- Holds the front glass of an underwater lamp, and comes off to change it.
- Datum: the seat on the lamp's body where the glass rests, measured along the lamp's axis.
- Glass: 47 mm across, 6 mm thick, in front of the seat. An O-ring behind it pushes it forward lightly.
- A rubber washer, 47 × 42 × 1 mm, lies on the glass and should be squeezed to 0.8 mm.
- Body: Ø54 mm, with a male M52 × 1 thread from 2 to 9.5 mm behind the seat and a shoulder 11.5 mm behind it.
- The lamp looks out through a Ø60 mm hole in the fairing.
- The beam is wide and must not be cut off.
- At depth 3.5 MPa presses the glass onto its seat, away from this part.
- Sea water and silt. 200 a year.

Since the sea holds the glass on its seat, this part only has to squeeze the washer and the O-ring. A turned ring in 6061-T6, anodised, is strong enough, but it also needs a hold for a tool.

It is 57 mm across, which leaves 1.5 mm all round in the fairing's hole, and 24 mm long. The wall over the thread is 2.5 mm. The skirt ends 0.5 mm short of the body's shoulder, so the ring always tightens on the rubber and never on metal before the glass is held.

Inside, a lip with a 42 mm opening bears on the washer. The pocket behind it is 47.4 mm wide and centres the glass with 0.2 mm of play. From the lip forwards the bore flares to 53 mm over 5 mm, about 48° to the axis, so a wide beam gets out. Both outer edges are chamfered by 0.5 mm.

The ring has to come off for a new glass, and salt and silt bind its thread. Smooth all round, it would give a tool no hold, so two slots 5 mm wide and 3 mm deep are cut across its front edge, opposite each other, for a flat bar. A bar 57 mm long turns within the fairing's hole and passes 4 mm in front of the glass.

The part in CadQuery (millimetres):

```python
"""Lamp ring. z runs backwards from its front edge; the glass's seat on the body is at z = 13."""

import cadquery as cq

LAMP_RING_D = 57
LAMP_THREAD = 52
LAMP_GLASS = (47, 6)
LAMP_GLASS_Z = 7
LAMP_RING_END = 24
LAMP_FACE = LAMP_GLASS_Z + LAMP_GLASS[1]
LAMP_OPENING = 42
CUSHION_SQUEEZED = 0.8
RING_SLOT = (5, 3)  # width and depth of the two slots for a flat bar


def ring_outside():
    r = LAMP_RING_D / 2
    return [(r - 0.5, 0), (r, 0.5), (r, LAMP_RING_END - 0.5), (r - 0.5, LAMP_RING_END)]


def ring_inside():
    g, r, lip, step = LAMP_GLASS[0] / 2 + 0.2, LAMP_THREAD / 2, LAMP_OPENING / 2, LAMP_GLASS_Z - CUSHION_SQUEEZED
    return [
        (26.5, 0),
        (lip, LAMP_GLASS_Z - 2),
        (lip, step),
        (g, step),
        (g, LAMP_FACE - 1),
        (r + 0.2, LAMP_FACE - 1),
        (r + 0.2, LAMP_FACE + 2),
        (r, LAMP_FACE + 2),
        (r, LAMP_RING_END),
    ]


outside = ring_outside()
inside = ring_inside()

result = (
    cq.Workplane("XZ")
    .polyline([*outside, *reversed(inside)])
    .close()
    .revolve(360, (0, 0), (0, 1))
    .cut(cq.Workplane("XY").box(LAMP_RING_D + 1, RING_SLOT[0], 2 * RING_SLOT[1]))  # half of it lies in front of the ring
)
```
